This part joins the robot's spacer to the gripper's two beams. Ten a year. Datum: flange axis, X along the beams.
- Spacer, on top: ISO 9409-1-160-6-M10, with a 100 mm pilot 5 mm high, a 10 mm dowel at (0, -80) and the first bolt on +X.
- Beams, below: 40 mm wide at y = ±276, each with an 8.1 mm slot along its middle. M8 bolts pass down through them at x = ±120. The joint must also square the beams.
- On top: an air block, M4 at (±15, -280); clips, M5 at (122, -148) and (122, -100); a conduit holder, M6 at (94, 118) and (94, 198).
- Below: an air block, M4 at (78, 87) and (78, 213); cup hangers, M6 at (±122, -34) and (±122, -6).
- 24 tubes of 4 mm pass up through it at (0, 188).

The beams and all they carry, about 100 kg, lift at 5 m/s².

The lift puts 100 x 14.8 = 1,480 N on the plate, half on each beam. From the spacer's edge to a beam is 176 mm, so each side bends with 130 Nm. A 6061-T6 plate 300 wide and 12 thick sees under 20 N/mm² there. The 12 mm also gives the M4 to M6 threads enough depth.

At 640 mm long it covers both beams. Four blind 8 mm dowel holes underneath, at x = ±90, put pins into the beam slots; these square the frame, which bolts in 9 mm holes can't do.

The pilot bore centres the spacer. The dowel only clocks it, so its hole is a slot, 11 mm long radially and 10.02 wide. The tubes pass through a 75 mm opening, with a matching one at y = -188.

The blank is laser-cut and its holes are drilled in a jig, where the four dowel holes are also reamed to 7.97 mm, so that their pins press in and stay. Only bore and slot need the mill, where the plate is held by its own corner holes. Then it is anodised.

CAD program (build123d, mm):

```python
"""Centre plate."""

import math
from build123d import *

BEAM_Y = 276
CLEAR = {4: 4.5, 5: 5.5, 6: 6.6, 8: 9, 10: 11}  # clearance holes
DOWEL_TIGHT = 0.03
BOLT_CIRCLE = 160
PILOT_D = 100
DOWEL_D = 10
BOLTS = [(BOLT_CIRCLE / 2 * math.cos(math.radians(a)), BOLT_CIRCLE / 2 * math.sin(math.radians(a))) for a in range(0, 360, 60)]
DOWEL_AT, DOWEL_SLOT = (0, -BOLT_CIRCLE / 2), (DOWEL_D + 1, DOWEL_D + 0.02)  # the pilot centres, the dowel only clocks
BRACKET_HOLES = 28
CENTRE_CUP = (175, -20)
HANGER_SCREW_X = 122
TRUNK_X = 122
TRUNK_CLIPS_Y = (-148, -100)
HOLDER_X = 118
HOLDER_Y = 158
HOLDER_SCREWS = (24, 80)
GALLERY_PITCH = 12
DISTRIBUTOR_AT = (0, -292)
DISTRIBUTOR_HOLES = [(s * 15, GALLERY_PITCH) for s in (-1, 1)]
MANIFOLD_AT = (78, 150)
MANIFOLD_HOLES = [(0, s * 63) for s in (-1, 1)]
PLATE_W, PLATE_L, PLATE_T, PLATE_CORNER, OPENING_D, OPENING_Y, PLATE_SCREW_X = 300, 640, 12, 3, 75, 188, 120
PLATE_CLEAR_M8 = [(a * PLATE_SCREW_X, b * BEAM_Y) for a in (-1, 1) for b in (-1, 1)]
PLATE_PINS, PLATE_PIN_DEEP, SLOT_PIN_D = [(a * 90, b * BEAM_Y) for a in (-1, 1) for b in (-1, 1)], 6, 8  # dowels in the beams' slots square the frame
PLATE_SPARE = [(a * 37, b * 118) for a in (-1, 1) for b in (-1, 1)]
HANGER_SCREWS = [(a * HANGER_SCREW_X, CENTRE_CUP[1] + b * BRACKET_HOLES / 2) for a in (-1, 1) for b in (-1, 1)]
HOLDER_HOLES = [(HOLDER_X - HOLDER_SCREWS[0], HOLDER_Y + s * HOLDER_SCREWS[1] / 2) for s in (-1, 1)]
PLATE_TAPPED = {
    4: [(x + a, y + b) for (x, y), holes in ((DISTRIBUTOR_AT, DISTRIBUTOR_HOLES), (MANIFOLD_AT, MANIFOLD_HOLES)) for a, b in holes],
    5: [(TRUNK_X, y) for y in TRUNK_CLIPS_Y],
    6: HANGER_SCREWS + HOLDER_HOLES,
}


def turned(*outline):
    """A solid of revolution about Z from (radius, height) corners."""
    with BuildPart() as part:
        with BuildSketch(Plane.XZ):
            Polygon(*outline, align=None)
        revolve(axis=Axis.Z)
    return part.part


with BuildPart() as plate:
    with BuildSketch():
        RectangleRounded(PLATE_W, PLATE_L, PLATE_CORNER)
    extrude(amount=-PLATE_T)
    Hole(PILOT_D / 2)
    with GridLocations(1, 2 * OPENING_Y, 1, 2):
        Hole(OPENING_D / 2)
    for d, spots in ((CLEAR[10], BOLTS), (CLEAR[8], PLATE_CLEAR_M8 + PLATE_SPARE), *PLATE_TAPPED.items()):
        with Locations(*spots):
            Hole(d / 2)
    with BuildSketch():
        with Locations(DOWEL_AT):
            SlotOverall(*DOWEL_SLOT, rotation=90)
    extrude(amount=-PLATE_T, mode=Mode.SUBTRACT)
    with Locations(*[(x, y, -PLATE_T) for x, y in PLATE_PINS]):
        r, deep = (SLOT_PIN_D - DOWEL_TIGHT) / 2, PLATE_PIN_DEEP + 1
        add(turned((0, 0), (r, 0), (r, deep), (0, deep + 0.6 * r)), mode=Mode.SUBTRACT)

result = plate.part
```
